- Joins a hand-changed wafer chuck to the turntable of a rotary stage. 60 a year.
- Datum: the turntable's flat face and its axis. Angles run clockwise seen from the chuck.
- Turntable: a spigot 119.9 mm in diameter and 7 mm high; six M4 threads on a 136 mm circle, at 42° and every 60° on.
- Chuck: its flat hub lies 10 mm from the datum face. It rests on three cone-tipped M8 x 0.5 screws, 95.5 mm from the axis at 30°, 150° and 270°, which are turned to trim its tilt. A 5 mm pin at 105.5 mm and 90° leads it on.
- Three latches, at the same angles as the screws, swing on 3 mm pins that lie tangentially, 106 mm from the axis and 4.5 mm above the datum face. Each latch has a fork 19.2 mm wide inside. Its arms reach in to 103 mm and the fork closes at 111.3 mm.
- Loads: 47 N up on each latch; 100 N sideways on the chuck.

The ring must hold three fine screws, three hinges and a pilot in true relation. I turn it from 6061 and then mill and drill it, as the form is round and the loads are small.

It is 9 mm thick. That leaves 1 mm to the hub and gives each trimming screw 18 turns of thread. The 120 mm bore fits the spigot with 0.1 mm of play. The M4 heads sink 5 mm into the hub side, clear of the chuck.

At each latch the edge is cut flat at 102.5 mm, 0.5 mm clear of the fork's arms, and a lug 18 mm wide stands out to 109.5 mm. This leaves 0.6 mm each side for a spring washer and 2 mm of metal outside the pin. Round reliefs at the lug's roots let the cutter finish the corners. An M2 set screw in each lug holds the pin.

Three curved windows take out about 0.1 kg.

The part in build123d (millimetres):

```python
"""Interface ring, drawn hub side down: z = 0 faces the hub, and z = 9 seats on the turntable's datum face."""

from build123d import *

FIT = 0.03
LEAD_IN = 0.5
CLEAR = {3: 3.4, 4: 4.5, 5: 5.5, 6: 6.6}  # ISO 273, medium
COUNTERBORE, SINK = {3: 6, 4: 8, 5: 9.5}, 5  # for ISO 4762 heads
HUB_D = 220
INDEX_D = 5
INDEX_AT = 105.5
THIRDS = (30, 150, 270)
RING_T, FLAT_AT, LUG_W, LUG_AT, LUG_R = 9, 102.5, 18, 109.5, 1
LUG_RELIEF = 3.6  # room for the cutter at the root of a lug
WINDOW_AT, WINDOW_W, WINDOW_ARC = 87, 22, 34
BUTTON_AT = 95.5
BUTTON_D = 8
RING_BORE = 120
PIVOT_AT = 106
PIVOT_D = 3
SET_SCREW_D = 2
LATCH_W = 28
TAB_ANGLE = 192
TABLE_SCREWS = 68
UP = (Align.CENTER, Align.CENTER, Align.MIN)
FLIP = Rot(X=180)


def polar(radius, angles):
    return [tuple(Vector(radius, 0).rotate(Axis.Z, a))[:2] for a in angles]


def circle_of(radius, count, start=0):
    return polar(radius, [start + 360 * k / count for k in range(count)])


BUTTONS = polar(BUTTON_AT, THIRDS)
RING_HOLES = circle_of(TABLE_SCREWS, 6, TAB_ANGLE + 30)


def stepped(z, *steps, lead=LEAD_IN, bore=False):
    """Radius and height along turned steps (diameter, top) that rise from z, outer corners chamfered."""
    side = -1 if bore else 1
    points = []
    for k, (d, top) in enumerate(steps):
        r, edge = d / 2, d / 2 - side * lead
        free_under = k == 0 or side * (d - steps[k - 1][0]) > 2 * lead
        free_over = k == len(steps) - 1 or side * (d - steps[k + 1][0]) > 2 * lead
        points += [(edge, z), (r, z + lead)] if free_under else [(r, z)]
        points += [(r, top - lead), (edge, top)] if free_over else [(r, top)]
        z = top
    return points


RING_TURNED = stepped(0, (HUB_D, RING_T), lead=0.3), stepped(0, (RING_BORE, RING_T), bore=True)


def section(outside, bore):
    with BuildSketch(Plane.XZ) as half:
        Polygon(*outside, *bore[::-1], align=None)
    return half.sketch


def at(places, z):
    return [Pos(x, y, z) for x, y in places]


with BuildPart() as ring:
    revolve(section(*RING_TURNED), Axis.Z)
    with BuildSketch():
        with PolarLocations(FLAT_AT, 3, THIRDS[0]):
            Rectangle(LUG_W, HUB_D / 2, align=(Align.MIN, Align.CENTER))
            RectangleRounded(2 * (LUG_AT - FLAT_AT), LUG_W, LUG_R, mode=Mode.SUBTRACT)
            with GridLocations(0, LUG_W + LUG_RELIEF, 1, 2):
                Circle(LUG_RELIEF / 2)
        for a in THIRDS:
            with BuildLine(mode=Mode.PRIVATE):
                arc = CenterArc((0, 0), WINDOW_AT, a + 60 - WINDOW_ARC / 2, WINDOW_ARC)
            SlotArc(arc, WINDOW_W)
    extrude(amount=RING_T, mode=Mode.SUBTRACT)
    with Locations(*BUTTONS):
        Hole(BUTTON_D / 2)
    with Locations((0, INDEX_AT)):
        Hole((INDEX_D + FIT) / 2)
    with Locations(*[p * FLIP for p in at(RING_HOLES, 0)]):
        CounterBoreHole(CLEAR[4] / 2, COUNTERBORE[4] / 2, SINK)
    # In each lug: the pivot, and the set screw that holds its pin
    with Locations((0, 0, RING_T / 2)), PolarLocations(PIVOT_AT, 3, THIRDS[0]):
        Cylinder((PIVOT_D + FIT) / 2, LATCH_W, rotation=(90, 0, 0), mode=Mode.SUBTRACT)
        Cylinder(SET_SCREW_D / 2, RING_T, align=UP, mode=Mode.SUBTRACT)

result = ring.part
```
